Microwaves reach a plasma reactor through a level waveguide over its quartz window. This part joins the two. Inside it the wave leaves an antenna and becomes the round TM01 mode, which needs a bore over 93.7 mm.

- Datum: top of the window's clamp ring, on the axis. The ring is 142 mm outside, with a 98 mm opening and a recess of 104.1 mm, 2 mm deep. Its top has eight M4 threads, 11 mm deep, on a 119 mm circle, the first at 0°.
- Window: 21.5 mm below; air must blow on it.
- Waveguide: aluminium, underside at 98.95 mm, wall 2 mm, with a 46.1 mm hole.
- Antenna: 14 mm thick, on the axis, its tip at 32 mm.
- Air valve: G1/8, at 0°, height 78 mm.
- Air outlet: spigot 19.9 mm, shoulder 28 mm, at 120°, height 76 mm.
- Power: 6 kW, 2.45 GHz, wavelength 122.4 mm.
- It lifts off with the waveguide when the window is changed.
- 20 a year.

Inside, this can is three bores on one axis, so I turn it from 6061 bar. The top is brazed to the waveguide, located by a 46 mm spigot.

The lower bore is 98 mm, wide enough for TM01. At the top, a 40 mm bore round the 14 mm antenna makes a coaxial line of 60 × ln(40/14) = 63 Ω. Between them lies a 78 mm bore, 103 Ω and 31 mm long. That is a quarter of the wavelength, so it eases the change instead of reflecting the wave.

The wall round the 78 mm bore is 15 mm thick, and the air ports go there. From the valve's thread a 3 mm hole slants down at 20° to the axis and blows on the window about 12 mm from its centre. The outlet has a flat seat 30 mm across for its shoulder.

A foot of 130 mm takes eight M4 screws into the clamp ring, so the can lifts off. A 104 mm spigot under it centres the can in the ring's recess.

The part in OpenSCAD (millimetres):

```openscad
// Converter can. The round guide for TM01; its foot lies on z = 0.

$fn = 192;
eps = 0.1;

G18 = 9.73;
TUBE_284 = [76.2, 38.1, 2];
APERTURE = 98;
CLAMP_TOP = 1450;
GUIDE_Z = 1568;
CONVERTER_LOW = GUIDE_Z - TUBE_284[1] / 2;
CAN_D = 108;
CAN_NECK = 104;
CAN_STEP = 1483;
CAN_FOOT = [130, 12];
CAN_PCD = 119;
COAX_D = 40;
CAN_THROAT = 78;  // quarter-wave step from the coaxial line to the round guide
CAN_THROAT_Z = 1512;
AIR_VALVE_Z = 1528;
AIR_PORT_DEPTH = 10;
// from the step's face up to the valve's port; it blows at the window's middle
AIR_JET_D = 3;
AIR_JET_R = 42;
AIR_JET_TILT = 20;
AIR_JET_L = 16;
AIR_BOSS_ANGLE = 120;
AIR_BOSS_Z = 1526;
AIR_BOSS_HOLE = 20;
AIR_BOSS_SEAT = [30, 2.5];
CLEAR_4 = 4.5;

top = CONVERTER_LOW - CLAMP_TOP;
step_z = CAN_STEP - CLAMP_TOP;
throat_z = CAN_THROAT_Z - CLAMP_TOP;
foot = CAN_FOOT[0];
foot_t = CAN_FOOT[1];

// Revolves a closed list of [diameter, z] about z.
module turned(profile) {
    rotate_extrude()
        polygon([for (p = profile) [p[0] / 2, p[1]]]);
}

module body() {
    turned([
        [APERTURE, -1.5], [CAN_NECK, -1.5], [CAN_NECK, 0],
        [foot, 0], [foot, foot_t - 1], [foot - 2, foot_t], [CAN_NECK, foot_t],
        [CAN_NECK, step_z], [CAN_D, step_z],
        [CAN_D, top - 9], [CAN_D - 2, top - 9], [CAN_D - 2, top - 6], [CAN_D, top - 6],
        [CAN_D, top], [COAX_D + 6, top], [COAX_D + 6, top + 2], [COAX_D, top + 2],
        [COAX_D, top - 6], [CAN_THROAT, top - 6],
        [CAN_THROAT, throat_z], [APERTURE, throat_z]
    ]);
}

module foot_holes() {
    for (k = [0 : 7])
        rotate([0, 0, 360 * k / 8])
            translate([CAN_PCD / 2, 0, -eps])
                cylinder(d = CLEAR_4, h = foot_t + 2 * eps);
}

module air_port() {
    translate([CAN_D / 2 + eps, 0, AIR_VALVE_Z - CLAMP_TOP])
        rotate([0, -90, 0])
            cylinder(d = G18, h = AIR_PORT_DEPTH + eps);
}

module air_jet() {
    translate([AIR_JET_R, 0, throat_z])
        rotate([0, AIR_JET_TILT, 0])
            translate([0, 0, -1])
                cylinder(d = AIR_JET_D, h = AIR_JET_L + 1);
}

module air_outlet() {
    rotate([0, 0, AIR_BOSS_ANGLE])
        translate([CAN_D / 2, 0, AIR_BOSS_Z - CLAMP_TOP])
            rotate([0, 90, 0]) {
                translate([0, 0, -AIR_BOSS_HOLE])
                    cylinder(d = AIR_BOSS_HOLE, h = AIR_BOSS_HOLE + eps);
                translate([0, 0, -AIR_BOSS_SEAT[1]])
                    cylinder(d = AIR_BOSS_SEAT[0], h = AIR_BOSS_SEAT[1] + eps);
            }
}

difference() {
    body();
    foot_holes();
    air_port();
    air_jet();
    air_outlet();
}
```
